Please design the lid over a small greased worm drive, one on each track of a window cleaning robot. Datum: belt middle between the track's axles; x along the belt, y up, z outboard.

The gear room's wall ends at z 24. It spans x 8.5 to 34.9 and y 3.3 to 28.6; below it a foam seal, which ends at z 23.5, fills the space down to the chassis floor. The motor's bracket closes the low-x end only above a slanting edge, which runs from y 4.1 at z 24 to y 12 at z 36. Above z 24 stand:

- a worm wheel 18.2 across, axis at (19.35, 10.6), from z 28.5 to 33.5, its shaft ending at z 35.3;
- the worm, 7 across, along x at y 21.8, z 31;
- its bearing block, x 28.1 to 34.9, y 15 to 28.6, up to z 35.8; the bearing lies in it loose and open to the top, and reaches z 36; under the bearing a slot 6 wide, for the driver of a second motor screw, runs through the block along x, open from z 18 to 26;
- a motor screw head, 5.6 across, on the bracket at y 21.8, z 39.5.

A pilot hole for a 2.2 mm screw is at (37.2, 10), z 24. The chassis floor lies at y -0.5, and the robot's outer wall begins at z 45. The lid keeps grease in and splashes off, and comes off for greasing. The worm can push its bearing outboard with a few newtons. 100,000 a year.

The tight place is under the wheel: its teeth come to y 1.5 and the floor is at -0.5. A 1.2 mm wall fits there if it hardly leans, so that side has only 1° of draft and clears the teeth by about 0.4. The far end and the upper side have room and lean 3.5°, which lets the two halves of the mould shut on each other along the open edges.

The lid is a roof with three sides and a short end wall in PC-ABS, injection moulded, with the roof's top at z 37.25. Inside, that leaves 0.75 over the shaft's end and 0.05 over the bearing, so the roof keeps the bearing in its seat. Round the block the side walls are cut away and only the roof covers it, since block and wall together would not fit the outline. A notch in the roof's edge, under a hood, clears the motor screw's head.

A roof with three sides alone would not keep grease in and splashes off: below the bracket's slanting edge the low-x end would be open, 3 mm wide at z 24 and 11 at the roof, and so would the slot under the bearing, 6 x 8, the notch at the screw's head, 6 x 3, and a slit of 0.5 between the lid's edge and the foam. So the lid has an end wall 1.2 thick from x 8.55, reaching up to y 13, with 1° of draft so that it clears the wheel by 0.3. A flap 8 wide, 1.5 thick at the roof and 1.2 at its end, hangs over the slot, from x 35.3 outward and down to z 18.2. Elsewhere the roof ends at x 34.1; there it runs out to x 36.8 to carry the flap. A hood 1.2 thick covers the screw's head, open toward the bracket; its top at z 43.8 leaves 1.2 to the robot's outer wall. Below y 3.1 the lid's edge runs on as a lip to z 23.6, 0.1 from the foam. The lip starts at y 0.3, because the chassis floor rises to y 0.1 under the foam and a track set a little inboard would jam on it. Along the bracket a slit stays, up to 1 mm wide at the roof and 1.5 at the hood, because the open edges lean, and one of 0.6 between flap and block, because the worm ends at x 35; a spray test on the first lids must show whether splashes get through them.

One ear with a 2.5 mm hole takes the screw. With only a few newtons from the bearing, the lid needs no second one, and it lifts off outboard for greasing.

The part in build123d (millimetres):

```python
"""Gear cover."""

from build123d import *

DRAFT = 1
RIB_DRAFT = 0.5
SHUT_DRAFT = 3.5  # open sides, where the halves of the mould shut on each other
PLAY = 0.2
SMALL_CLEAR = 2.5
SILL_Z = (-19, 24)
WORM_M = 0.7
WHEEL_TEETH = 24
WORM_D = 5.6
PINION_Y = 10.6
MOTOR_FACE = 6.5
BRACKET_T = 2
THRUST_X = 29.5
THRUST_W = 4
PEDESTAL_WALL = 1.4
GEARBOX_END, GEARBOX_Y, GEARBOX_Z, GEARBOX_WALL, GEARBOX_SCREW = 34.9, (-0.3, 28.6), 37.25, 1.2, (37.2, 10)
END_WALL_Y, HOOD_Z = 13, 43.8
FLAP_X, FLAP_T, FLAP_W, FLAP_Z = 35.3, 1.5, 8, 18.2
LIP_Y, LIP_Z = (0.3, 3.1), 23.6  # between the chassis floor and the sill, 0.1 from the foam
MOTOR_Y = PINION_Y + (WORM_M * WHEEL_TEETH + WORM_D) / 2
COVER_X = MOTOR_FACE + BRACKET_T + 0.05


def drafted(outline, root, tip, draft=DRAFT, mode=Mode.ADD):
    """The outline, which lies at z = 0, drawn from root to tip, narrowing by the draft."""
    faces = [(f if (f.normal_at().Z > 0) == (tip > root) else -f).moved(Location((0, 0, root))) for f in outline.faces()]
    return extrude(faces, abs(tip - root), taper=draft, mode=mode)


def oblong(wide, long, radius=0, at=((0, 0),), turn=0):
    """Rectangles about the given middles."""
    with BuildSketch() as outline:
        with Locations(*at):
            RectangleRounded(wide, long, radius, rotation=turn) if radius else Rectangle(wide, long, rotation=turn)
    return outline.sketch


PEDESTAL = (THRUST_W + 2 * PEDESTAL_WALL, 2 * (GEARBOX_Y[1] - MOTOR_Y))
PEDESTAL_AT = (THRUST_X + THRUST_W / 2, MOTOR_Y)


def gearbox_outline(inset=0):
    """The room of worm and wheel; it is open toward the motor's bracket."""
    start = MOTOR_FACE + BRACKET_T - 3 * inset
    with BuildSketch() as outline:
        with Locations((start, GEARBOX_Y[0] + inset)):
            Rectangle(GEARBOX_END - inset - start, GEARBOX_Y[1] - GEARBOX_Y[0] - 2 * inset, align=(Align.MIN, Align.MIN))
        fillet(outline.vertices().group_by(Axis.X)[-1].sort_by(Axis.Y)[0], 4 - inset)
    return outline.sketch


def gear_cover_body(top, inset=0):
    """Its ends and its upper side lean more than the side by the chassis, where the wheel needs the room."""
    outline = gearbox_outline(inset).moved(Location((0.05, 0, 0)))
    box = outline.bounding_box()
    with BuildPart() as body:
        drafted(outline, SILL_Z[1], top)
        drafted(oblong(box.size.X, 2 * box.size.Y, at=[(box.center().X, box.min.Y)]), SILL_Z[1], top, SHUT_DRAFT, Mode.INTERSECT)
    return body.part


with BuildPart() as end_wall:  # closes the corner below the bracket's slanting edge; both its faces lean away from the bracket by the draft, 0.23 at the roof
    drafted(oblong(2 * (GEARBOX_WALL + 0.23), 2 * END_WALL_Y, at=[(COVER_X, 0)]), GEARBOX_Z, SILL_Z[1])
    drafted(gearbox_outline().moved(Location((0.05, 0, 0))), SILL_Z[1], GEARBOX_Z, mode=Mode.INTERSECT)

with BuildPart() as hood:  # over the head of the outer motor screw, open toward the bracket
    drafted(oblong(6 + 2 * GEARBOX_WALL, 6.2 + 2 * GEARBOX_WALL, at=[(MOTOR_FACE + BRACKET_T, MOTOR_Y)]), GEARBOX_Z - GEARBOX_WALL, HOOD_Z)
    drafted(oblong(20, 20, at=[(COVER_X + 10.05, MOTOR_Y)]), SILL_Z[1], HOOD_Z, SHUT_DRAFT, Mode.INTERSECT)

with BuildPart() as cover:
    add(gear_cover_body(GEARBOX_Z))
    add(gear_cover_body(GEARBOX_Z - GEARBOX_WALL, GEARBOX_WALL), mode=Mode.SUBTRACT)
    add([end_wall.part, hood.part])
    drafted(oblong(PEDESTAL[0] + 2 + 2 * PLAY, PEDESTAL[1] + 2 + 2 * PLAY, at=[(PEDESTAL_AT[0] + 1, MOTOR_Y + 1)]), SILL_Z[1], GEARBOX_Z - GEARBOX_WALL, RIB_DRAFT, Mode.SUBTRACT)  # only its roof covers the bearing
    drafted(oblong(6, 6.2, at=[(MOTOR_FACE + BRACKET_T, MOTOR_Y)]), GEARBOX_Z - GEARBOX_WALL, HOOD_Z - GEARBOX_WALL, mode=Mode.SUBTRACT)  # head of the outer motor screw
    drafted(oblong(2 * FLAP_T, FLAP_W, at=[(FLAP_X, MOTOR_Y)]), GEARBOX_Z - GEARBOX_WALL, GEARBOX_Z, 0)  # the roof runs out to the flap
    drafted(oblong(FLAP_T, FLAP_W, at=[(FLAP_X + FLAP_T / 2, MOTOR_Y)]), GEARBOX_Z - GEARBOX_WALL, FLAP_Z, RIB_DRAFT)  # flap over the slot under the bearing
    with BuildSketch(Plane.XY.offset(SILL_Z[1])):  # lip toward the foam
        add(gearbox_outline().moved(Location((0.05, 0, 0))))
        add(gearbox_outline(GEARBOX_WALL).moved(Location((0.05, 0, 0))), mode=Mode.SUBTRACT)
        with Locations((COVER_X + 0.5, sum(LIP_Y) / 2)):  # under the end wall
            Rectangle(1, LIP_Y[1] - LIP_Y[0])
        with Locations((COVER_X, sum(LIP_Y) / 2)):
            Rectangle(60, LIP_Y[1] - LIP_Y[0], mode=Mode.INTERSECT)
    extrude(amount=LIP_Z - SILL_Z[1])
    with BuildSketch(Plane.XY.offset(SILL_Z[1])):
        with Locations(GEARBOX_SCREW):
            Circle(2.8)
            Circle(SMALL_CLEAR / 2, mode=Mode.SUBTRACT)
    extrude(amount=GEARBOX_WALL)

result = cover.part
```
